A car charger's connector and its coiled lead need a parking place on an outside wall, in sun and rain. Datum: the connector's axis at the wall, y up, z outwards, mm.

- Connector nose: 62.3 across at the rim, 63 at 35.5 behind it, where a 68 flange starts. Its top is flat, 24.1 above the axis at the rim and 24.5 at the flange.
- Slot in that flat: 10 wide, 6 along the axis, centred 18 from the rim.
- Inside the rim: 51.8 across, empty for the first 8.
- One hand frees the connector: at most 60 N and 45 of travel.
- Handle: 150 N downwards at z = 155. Near the wall it reaches down to y = -38.
- Lead: 15 across, stored in three turns; the support bears 50 N.
- Wall: 4.2 screws in plugs, heads 8 across and 3.5 high.
- Nothing live; -25 to +50 °C; 30,000 a year.

I put cup and hook in one ASA moulding. Two pieces would need a second tool and more wall screws. ASA stands up to sun, and with nothing live here it need not be flame retardant.

The cup is 34 mm deep, so the nose is free well within 45 mm. Under 150 N on the handle its lip carries 150 × 151.5 / 34 = 670 N. I estimate 31 MPa there against 45 for ASA, still to be tested.

Three screws go through the cup's floor. Their heads fit in the nose's empty 8 mm. Taken about the plate's lower edge, the handle load pulls about 200 N on each upper screw.

Four ribs over the nose's flat keep it upright. Between them a sprung arm, 9 mm wide and about 16 long up to its barb, drops that barb into the slot. Lifted 0.8 mm it presses with about 4 N, and its 45° face turns that into some 8 N of pull.

The hook is 40 mm wide, with a tip that rises to hold the turns. It is cored from behind, and its pockets drain.

CAD program (FreeCAD, mm):

```python
"""Holster."""

import FreeCAD as App
import Part
from FreeCAD import Vector
from math import pi, radians, tan

WALL = 3
DRAFT = 0.6
PLATE, PLATE_T, CUP_D, CUP_STEP, CUP_LIP_D, CUP_H, CUP_FLOOR = 84, 10, 71, 29, 68.5, 37.5, 3.5
HOOK_W, HOOK_HEEL, HOOK_KNEE, HOOK_TIP = 40, (-130, 0), (-129, 51), [(-94, 89), (-87.5, 83)]  # y, z
HOOK_THROAT = [(-120, 47.5), (-119.5, PLATE_T)]
HOOK_POCKETS, POCKET_W = (-12, 0, 12), 10
WALL_SCREWS = [(-15, 9), (15, 9), (0, -17)]
NOSE_D = 63
NOSE_FLAT = 24.5
DETENT_W, DETENT_T, DETENT_BARB, DETENT_PLAY, DETENT_Y = 9, (2, 1.4), 1.1, 0.3, NOSE_FLAT + 0.1  # in the holster
LOCK_Z = 18
LOCK = (10, 6)


def widening(length):
    """What draft adds to a diameter over this length."""
    return 2 * abs(length) * tan(radians(DRAFT))


def post(d, root, tip):
    """A drafted boss or cored hole along z, d across at its tip."""
    radii = [(d + widening(tip - root)) / 2, d / 2]
    if tip < root:
        radii.reverse()
    return Part.makeCone(radii[0], radii[1], abs(tip - root), Vector(0, 0, min(root, tip)))


def rod(d, z0, z1):
    return Part.makeCylinder(d / 2, z1 - z0, Vector(0, 0, z0))


def block(width, height, z0, z1):
    """A rib or pocket that narrows from z0 to z1."""
    wide = (width / 2, height / 2)
    narrow = ((width - widening(z1 - z0)) / 2, (height - widening(z1 - z0)) / 2)
    (x0, y0), (x1, y1) = (wide, narrow) if z1 > z0 else (narrow, wide)
    # a wedge tapers along y, so stand it up
    wedge = Part.makeWedge(-x0, min(z0, z1), -y0, -y1, -x1, x0, max(z0, z1), y0, y1, x1)
    return wedge.rotated(Vector(0, 0, 0), Vector(1, 0, 0), 90)


def prism(outline, width):
    """A y, z outline extruded to this width, centred on x = 0."""
    points = [Vector(-width / 2, y, z) for y, z in outline]
    return Part.Face(Part.makePolygon(points + points[:1])).extrude(Vector(width, 0, 0))


barb_z = CUP_FLOOR + LOCK_Z - LOCK[1] / 2 + DETENT_PLAY
slope = (HOOK_TIP[0][0] - HOOK_KNEE[0]) / (HOOK_TIP[0][1] - HOOK_KNEE[1])

# core the tip out from its back
z0, z1 = HOOK_KNEE[1], HOOK_TIP[1][1] - 1.5
inward = Vector(0, 1, -slope).normalize()
inside = Part.makeBox(200, 200, 100, Vector(-100, -100, 0)).transformed(
    App.Placement(Vector(0, *HOOK_KNEE) + inward * WALL, App.Rotation(Vector(0, 0, 1), inward)).toMatrix())
tip_pocket = block(POCKET_W, z1 - z0, 0, 42).rotated(Vector(0, 0, 0), Vector(1, 0, 0), 90)
tip_pockets = [tip_pocket.translated(Vector(x, HOOK_TIP[1][0], (z0 + z1) / 2)).common(inside) for x in HOOK_POCKETS]

hollow = block(PLATE - 2 * WALL, PLATE - 2 * WALL, 0, PLATE_T - WALL)
hollow = hollow.cut(post(CUP_D - 1.5, PLATE_T, 0))
rib = block(2.2, PLATE, PLATE_T, 0)
hollow = hollow.cut([rib.translated(Vector(i * HOOK_POCKETS[2], 0, 0)) for i in (-1.5, -0.5, 0.5, 1.5)])

holster = prism([(0, 0), HOOK_HEEL, HOOK_KNEE, *HOOK_TIP, *HOOK_THROAT, (0, PLATE_T)], 2 * HOOK_W)
holster = holster.common(block(HOOK_W, 400, 0, 100))
holster = holster.fuse(block(PLATE, PLATE, 0, PLATE_T)).removeSplitter()
holster = holster.makeFillet(0.6, [e for e in holster.Edges if e.CenterOfMass.z > 1])
holster = holster.fuse(post(CUP_D, PLATE_T, CUP_STEP)).removeSplitter()
holster = holster.fuse(post(CUP_LIP_D, CUP_STEP, CUP_H)).removeSplitter()
rims = [e for e in holster.Edges if min(abs(e.Length - pi * d) for d in (CUP_D, CUP_LIP_D)) < 0.01]
holster = holster.makeFillet(0.8, rims)
holster = holster.cut([hollow] + tip_pockets)

stem_top, stem_end = -PLATE / 2, HOOK_THROAT[1][0] + 1
pocket = block(POCKET_W, stem_top - stem_end, 0, PLATE_T - WALL)
holster = holster.cut([pocket.translated(Vector(x, (stem_top + stem_end) / 2, 0)) for x in HOOK_POCKETS])
pocket = block(POCKET_W, 5, 0, HOOK_KNEE[1] + 1)
holster = holster.cut([pocket.translated(Vector(x, (HOOK_HEEL[0] + HOOK_THROAT[1][0]) / 2, 0)) for x in HOOK_POCKETS])
# the tip's pockets drain along the arm and down the wall
drain = block(4, 8, 0, 2)
holster = holster.cut([drain.translated(Vector(x, HOOK_HEEL[0], 0)) for x in HOOK_POCKETS])
holster = holster.cut(post(NOSE_D - 0.2, CUP_H, CUP_FLOOR))

# ribs over the nose's flat
rib = block(2.4, 7.5, CUP_FLOOR, CUP_STEP - 2)
holster = holster.fuse([rib.translated(Vector(x, NOSE_FLAT + 3.7, 0)) for x in (-14, -8, 8, 14)]).removeSplitter()

# the detent that drops into the nose's upper lock recess
root = (DETENT_Y + DETENT_T[0], CUP_FLOOR)
arm = prism([(DETENT_Y, 1), (root[0] + 2, CUP_FLOOR), root, (DETENT_Y + DETENT_T[1], barb_z + 4.5), (DETENT_Y + 0.3, barb_z + 4.5),
             (DETENT_Y - DETENT_BARB, barb_z + 1.6), (DETENT_Y - DETENT_BARB, barb_z + 0.8), (DETENT_Y - 0.2, barb_z - 0.1), (DETENT_Y, CUP_FLOOR)], DETENT_W)
arm = arm.makeFillet(1.2, [e for e in arm.Edges if (e.CenterOfMass - Vector(0, *root)).Length < 0.01])
holster = holster.fuse(arm).removeSplitter()
holster = holster.cut(Part.makeBox(DETENT_W, 3, CUP_FLOOR, Vector(-DETENT_W / 2, DETENT_Y - 3, 0)))
holster = holster.cut([rod(4.5, 0, CUP_FLOOR).translated(Vector(x, y, 0)) for x, y in WALL_SCREWS])

result = holster
Part.show(result)
```
